People open the drawers of a bedroom chest by this handle, and 28,000 are needed a year. It goes on a flat drawer front 18 mm thick, which may be cut up to 14 mm deep from its face; no metal may show. Three adult fingers must fit, which takes a space 60 mm wide and 15 mm deep, and they should be able to hook behind something. The handle may stand out 15 mm at most, because the chest is used in narrow rooms. A full drawer takes up to 55 N to draw, and a child may hang on it with 250 N.

Most of the finger space has to lie inside the drawer front, since the handle can't stand out far. So a 13.5 mm deep boss on the back is glued into a slot, and the pocket runs down into it. It is 72 × 19 mm and 20 mm deep, with only 9 mm standing out. A floor of 2.5 mm remains.

The boss, 84 × 33 mm, has some 3,000 mm² of glue round its sides. The child's 250 N is then 0.08 N/mm², without screws.

The pocket is undercut by 3 mm at the top, over 11 mm of its depth, so the finger tips hook behind a lip. The lip is 6 mm thick at its root, and still calls for a tough hardwood: cherry, lacquered. It bears the child as well as a full drawer: 250 N at its edge, 3 mm out and spread over 60 mm of fingers, gives 250 × 3 / (60 × 6² / 6) = 2.1 N/mm² across the grain, where cherry splits at about 4. An undercut of 4 mm, over 13 mm of the depth, would leave a root of only 3.5 mm, and 8.2 N/mm². The mouth is rounded to 2 mm all round for comfort, after the arch is cut. If it were rounded first, the arch would cut nearly all of the rounding away along the top and bottom, and leave an almost square edge under the fingers.

The face is arched across its height and bevelled at both ends, down to 2 mm, so clothes don't catch. The arch comes from the moulder; the rest is routed from both faces.

CAD program (FreeCAD, mm):

```python
"""Pull. Arched across its height and bevelled at the ends. z = 0 lies on the drawer front, and y is up."""

import FreeCAD as App
import Part
from FreeCAD import Vector

PULL_L = 113
PULL_W = 37
PULL_R = 4
PULL_H = 9
PULL_EDGE = 2
CROWN_L = 83
POCKET_L, POCKET_W, POCKET_R, POCKET_D, MOUTH_R = 72, 19, 6, 20, 2
HOOK, HOOK_H, HOOK_R = 3, 11, 8  # undercut for the finger tips
BOSS_L, BOSS_W, BOSS_R, BOSS_H = 84, 33, 8, 13.5
POCKET_Z, ARCH_RISE = PULL_H - POCKET_D, PULL_H - PULL_EDGE
ARCH_R = PULL_W ** 2 / (8 * ARCH_RISE) + ARCH_RISE / 2
BEVEL_SLOPE = ARCH_RISE / ((PULL_L - CROWN_L) / 2)


def rounded_box(length, width, height, radius, z):
    """Box centred on the z axis, standing on z, with its upright edges rounded."""
    box = Part.makeBox(length, width, height, Vector(-length / 2, -width / 2, z))
    upright = [e for e in box.Edges if abs(e.tangentAt(e.FirstParameter).z) > 0.9]
    return box.makeFillet(radius, upright)


plate = rounded_box(PULL_L, PULL_W, PULL_H, PULL_R, 0)
boss = rounded_box(BOSS_L, BOSS_W, BOSS_H, BOSS_R, -BOSS_H)
pocket = rounded_box(POCKET_L, POCKET_W, POCKET_D, POCKET_R, POCKET_Z)

hook_x = POCKET_L / 2 - HOOK_R
hook_wire = Part.Wire([
    Part.LineSegment(Vector(-hook_x, -HOOK_R, 0), Vector(hook_x, -HOOK_R, 0)).toShape(),
    Part.Arc(
        Vector(hook_x, -HOOK_R, 0), Vector(POCKET_L / 2, 0, 0), Vector(hook_x, HOOK_R, 0)
    ).toShape(),
    Part.LineSegment(Vector(hook_x, HOOK_R, 0), Vector(-hook_x, HOOK_R, 0)).toShape(),
    Part.Arc(
        Vector(-hook_x, HOOK_R, 0), Vector(-POCKET_L / 2, 0, 0), Vector(-hook_x, -HOOK_R, 0)
    ).toShape(),
])
hook = Part.Face(hook_wire).extrude(Vector(0, 0, HOOK_H))
hook.translate(Vector(0, POCKET_W / 2 + HOOK - HOOK_R, POCKET_Z))

# turned so that the seam of the cylinder lies underneath
arch = Part.makeCylinder(ARCH_R, 2 * PULL_L)
arch.rotate(Vector(0, 0, 0), Vector(0, 1, 0), 90)
arch.translate(Vector(-PULL_L, 0, PULL_H - ARCH_R))

# both end bevels, run on until they meet above the pull
bevel_foot = PULL_H - (PULL_L - CROWN_L / 2) * BEVEL_SLOPE
bevels = Part.Face(Part.makePolygon([
    Vector(-PULL_L, -PULL_W, bevel_foot),
    Vector(PULL_L, -PULL_W, bevel_foot),
    Vector(0, -PULL_W, PULL_H + CROWN_L / 2 * BEVEL_SLOPE),
    Vector(-PULL_L, -PULL_W, bevel_foot),
])).extrude(Vector(0, 2 * PULL_W, 0))

body = plate.fuse(boss).cut(pocket).common(arch).removeSplitter()

# rounded after the arch is cut, which leaves the long edges lower than the ends
mouth = App.BoundBox(
    -POCKET_L / 2 - 1, -POCKET_W / 2 - 1, PULL_EDGE,
    POCKET_L / 2 + 1, POCKET_W / 2 + 1, PULL_H + 1,
)
body = body.makeFillet(MOUTH_R, [e for e in body.Edges if mouth.isInside(e.CenterOfMass)])

result = body.cut(hook).common(bevels).removeSplitter()
Part.show(result)
```
